- Lies on the inner face of a heater shell's flange. It spreads the load of the fixing screws over 0.4 mm sheet, and keeps the loose end of a sponge pad from riding up into the mouth of the heater.
- Screws: four M4 pan heads, 8 mm across, in a line at 33 mm pitch.
- Flange: 114 mm wide, ending 4.5 mm above the screw line. The pad's end slides along just below the screws as the heater winds in.
- An identical piece faces it on the other flange. At the tightest setting the two flanges' inner faces are 14.7 mm apart, and the pieces must not touch.
- Loads: screw clamping and the light push of the sponge.
- Hot, dry air beside a 200 °C mat; it rubs on silicone.
- 4,000 a year, two per heater.

Two jobs, one angle: a flat that works as a long washer, and a lip that roofs over the pad's end. Stainless 304, 0.5 mm thick, stands the heat without a coating that the sponge could rub off.

The flat is 112 mm long and 10 mm high, level with the flange's upper edge. The lip turns out 5.5 mm below the screw line, which leaves about 1 mm between it and the screw heads. Over the middle 96 mm it reaches out 5 mm. At each end a separate finger, 4 mm wide, reaches 7 mm. Two facing keepers then stay 0.7 mm apart at the tightest setting.

The 4 mm gaps between lip and fingers run 1.5 mm up into the flat. Lip and fingers are folded in one stroke after laser cutting. The fingertips are rounded to 1.5 mm, and polishing breaks the edges that touch the sponge.

The model, in FreeCAD:

```python
"""Pad keeper. It spreads the screws' load on the flange; as the heater winds in, the pad's loose end slides under its lip and fingers."""

import math

import FreeCAD as App
import Part
from FreeCAD import Vector

SIDES = (-1, 1)
CLEAR = {3: 3.4, 4: 4.5, 5: 5.5, 6: 6.2}
STRIP_PITCH = 33
FLANGE_UP = 4.5
KEEPER_L, KEEPER_T, KEEPER_DOWN, KEEPER_SLIT = 112, 0.5, 5.5, 1.5
KEEPER_LIP, KEEPER_LIP_L, FINGER_L, FINGER_W, FINGER_R = 5, 96, 7, 4, 1.5  # the fingers are bent level with the lip

inner = KEEPER_T - KEEPER_DOWN


def point(z, y):
    return Vector(-KEEPER_L / 2, y, z)


def bend(radius):
    z, y = 2 * KEEPER_T, inner + KEEPER_T
    d = radius * math.sqrt(0.5)
    return Part.Arc(point(z, y - radius), point(z - d, y - d), point(z - radius, y)).toShape()


profile = Part.Wire([
    Part.makeLine(point(FINGER_L, inner), point(2 * KEEPER_T, inner)),
    bend(KEEPER_T),
    Part.makeLine(point(KEEPER_T, inner + KEEPER_T), point(KEEPER_T, FLANGE_UP)),
    Part.makeLine(point(KEEPER_T, FLANGE_UP), point(0, FLANGE_UP)),
    Part.makeLine(point(0, FLANGE_UP), point(0, inner + KEEPER_T)),
    bend(2 * KEEPER_T),
    Part.makeLine(point(2 * KEEPER_T, -KEEPER_DOWN), point(FINGER_L, -KEEPER_DOWN)),
    Part.makeLine(point(FINGER_L, -KEEPER_DOWN), point(FINGER_L, inner)),
])
keeper = Part.Face(profile).extrude(Vector(KEEPER_L, 0, 0))

gap = KEEPER_L - 2 * FINGER_W
keeper = keeper.cut(Part.makeBox(gap, 2, FINGER_L, Vector(-gap / 2, -KEEPER_DOWN - 1, KEEPER_LIP)))
slit = (KEEPER_L - KEEPER_LIP_L) / 2 - FINGER_W
for s in SIDES:
    x = s * (KEEPER_LIP_L + slit) / 2
    keeper = keeper.cut(
        Part.makeBox(slit, 2 * KEEPER_SLIT, 2 * FINGER_L, Vector(x - slit / 2, -KEEPER_DOWN - KEEPER_SLIT, -FINGER_L))
    )
keeper = keeper.removeSplitter()

corners = [
    e for e in keeper.Edges
    if e.BoundBox.ZMin > FINGER_L - 0.001 and e.BoundBox.XLength < 0.001
]
keeper = keeper.makeFillet(FINGER_R, corners)

for i in range(4):
    x = (i - 1.5) * STRIP_PITCH
    keeper = keeper.cut(Part.makeCylinder(CLEAR[4] / 2, 3 * KEEPER_T, Vector(x, 0, -KEEPER_T)))

result = keeper
Part.show(result)
```
